- Job: carry 2.73 A through the wall of an argon-filled glass lamp, keep the gas in, and support a wiring terminal outside.
- Datum: the flat outer face of a glass boss, nearly 16 mm across, with a 6 mm hole on the axis. The glass expands 3.75 ppm/K. It can be softened to take metal up to 2 mm deep.
- Inside, a 1.5 mm wire comes up the axis and ends 10.6 mm above the face. Bronze, melted in place without flux, will fill the space round it from 6.8 mm above the face upward.
- Outside, the terminal has a 5.8 mm bore, from 8.3 to 10.8 mm above the face, to be soldered on.
- Load: a 50 N pull away from the glass, 11.3 mm off the axis.
- Room: a screw point passes nearby, so stay within 6 mm of the axis.
- 400,000 a year.

The part must be gas-tight, so I make it a closed thimble with no hole, deep drawn from 0.2 mm strip. The alloy is 42% nickel-iron, ASTM F30: at about 5 ppm/K it comes near the glass.

The 11.1 mm skirt surrounds the lead hole and stays inside the room limit. Its wall thins to 0.10 mm at the edge, so that it yields to the remaining mismatch. Sunk 1.5 mm, it is 0.14 mm thick at the glass face, where the pull's 565 N mm gives about 42 MPa.

The 5.6 mm tip leaves a 0.1 mm solder gap in the terminal's bore. A 9.4 mm waist lies between tip and skirt, so the diameters grow toward the mouth, as drawing in steps needs. The rounded shoulder below the tip is backed by the bronze. The height is 12.7 mm, which leaves 0.4 mm between the wire and the closed end. Nickel plating lets bronze and solder wet the part without flux, but only once the oxide that the sealing flame leaves on it is reduced: by forming gas inside the thimble for the bronze, and by a hydrogen flame on the tip for the solder.

The part in CadQuery (millimetres):

```python
"""Ferrule, closed end up. z = 0 is the skirt's edge, which lies 1.5 mm below the boss's glass face."""

import cadquery as cq

SKIRT_D, WAIST_D, TIP_D = 11.1, 9.4, 5.6
SKIRT_H, WAIST_Z0, WAIST_Z1, TIP_Z, FERRULE_H = 3.9, 4.9, 8.3, 9.3, 12.7
FERRULE_RADII = (1.2, 1, 1.4, 0.8, 0.7)  # from the skirt upward
FERRULE_T, FEATHER_T, FEATHER_H = 0.2, 0.1, 3.4  # the skirt is ironed to a fine edge, so that it yields to the glass


def thimble(inset):
    """The ferrule's outside (inset 0) or the room in it (inset by the wall)."""
    half = [(SKIRT_D / 2, -1), (SKIRT_D / 2, SKIRT_H), (WAIST_D / 2, WAIST_Z0), (WAIST_D / 2, WAIST_Z1), (TIP_D / 2, TIP_Z), (TIP_D / 2, FERRULE_H)]
    section = cq.Sketch().polygon([*half, *[(-r, z) for r, z in reversed(half)], half[0]])
    for (_, z), radius in zip(half[1:], FERRULE_RADII):
        corners = cq.selectors.BoxSelector((-SKIRT_D, z - 1e-3, -1), (SKIRT_D, z + 1e-3, 1))
        section = section.reset().vertices(corners).fillet(radius)
    outline = section.reset().wires().val()
    if inset:
        outline = outline.offset2D(-inset)[0]
    profile = (
        cq.Sketch()
        .face(outline)
        .push([(SKIRT_D / 2, FERRULE_H / 2)])
        .rect(SKIRT_D, FERRULE_H, mode="i")
        .reset()
    )
    return cq.Workplane("XZ").placeSketch(profile).revolve(360, (0, 0, 0), (0, 1, 0))


result = (
    thimble(0)
    .cut(thimble(FERRULE_T))
    .cut(cq.Workplane(obj=cq.Solid.makeCone(SKIRT_D / 2 - FEATHER_T, SKIRT_D / 2 - FERRULE_T, FEATHER_H)))
)
```
